A travelling table drags a small energy chain along the floor track beneath it. Design the piece on the table that the chain's moving end hangs from.

Datum: the outer face of the table's end rib, with distances positive away from the table. The rib is a 15 mm upright plate, and its lower edge is where your part is welded on. The chain's end bracket is 102 wide and 80 long, centred at +80. Its top face lies 30 below the rib's edge. It has two 9 mm holes at +80, 50 apart across the chain, for M8 screws driven from below.

Chain and cables pull with less than 100 N in any direction. Metal dust falls here. One is needed each year.

The 30 mm between rib and bracket decides the thickness: one solid plate fills it, and nothing has to be folded or stacked.

The plate is 180 x 140 mm. It starts 40 mm behind the rib's outer face, so it passes right under the 15 mm rib and can be welded on both sides. It ends at +140, 20 mm beyond the bracket. Across the chain it is 19 mm wider than the bracket on each side.

Two M8 threads go right through at +80, so a tap runs clear. The screws close them from below, so dust settles on the screws' ends; it does no harm there, as they come out downward and never pass through it. The load is small, so strength settles nothing here.

S355 plate is flame cut and drilled in a jig. The piece is small enough to be tumbled, which takes off its sharp edges before welding and paint.

The model, in build123d:

```python
"""Chain foot."""

import math
from collections import namedtuple
from build123d import *

PITCH = {3: 0.5, 4: 0.7, 5: 0.8, 6: 1, 8: 1.25, 10: 1.5, 12: 1.75, 16: 2, 20: 2.5, 24: 3}
TAP_DRILL = {3: 2.5, 4: 3.3, 5: 4.2, 6: 5, 8: 6.8, 10: 8.5, 12: 10.2, 16: 14, 20: 17.5, 24: 21}
SLAB = 30  # flame-cut plates
BED_CHAIN_END = 80
CHAIN_FOOT = (180, 140)
Chain = namedtuple("Chain", "w h link side screw_y")
BED_CHAIN = Chain(110, 50, 60, 8, 25)
HIGH = (Align.CENTER, Align.CENTER, Align.MAX)


def chain_holes(chain, x=0, y=0):
    return [(x, y + s * chain.screw_y) for s in (-1, 1)]


def above(z, x=0, y=0):
    """A face at that height that looks up."""
    return Plane((x, y, z), (1, 0, 0), (0, 0, 1))


def drill(face, points, d, depth):
    with Locations(face), Locations(*points):
        Cylinder(d / 2, depth, align=HIGH, mode=Mode.SUBTRACT)


def tap(face, points, size, depth, through=False):
    """Tapped holes; a blind one is drilled three pitches deeper."""
    drill(face, points, size, depth)
    if not through:
        drill(face, points, TAP_DRILL[size], depth + math.ceil(3 * PITCH[size]))


def slab(x0, x1, y0, y1, z0, z1, mode=Mode.ADD):
    with Locations((x0, y0, z0)):
        Box(x1 - x0, y1 - y0, z1 - z0, align=Align.MIN, mode=mode)


with BuildPart() as foot:
    slab(BED_CHAIN_END + 60 - CHAIN_FOOT[0], BED_CHAIN_END + 60, -CHAIN_FOOT[1] / 2, CHAIN_FOOT[1] / 2, 0, SLAB)
    tap(above(SLAB), chain_holes(BED_CHAIN, BED_CHAIN_END), 8, SLAB, True)

result = foot.part
```
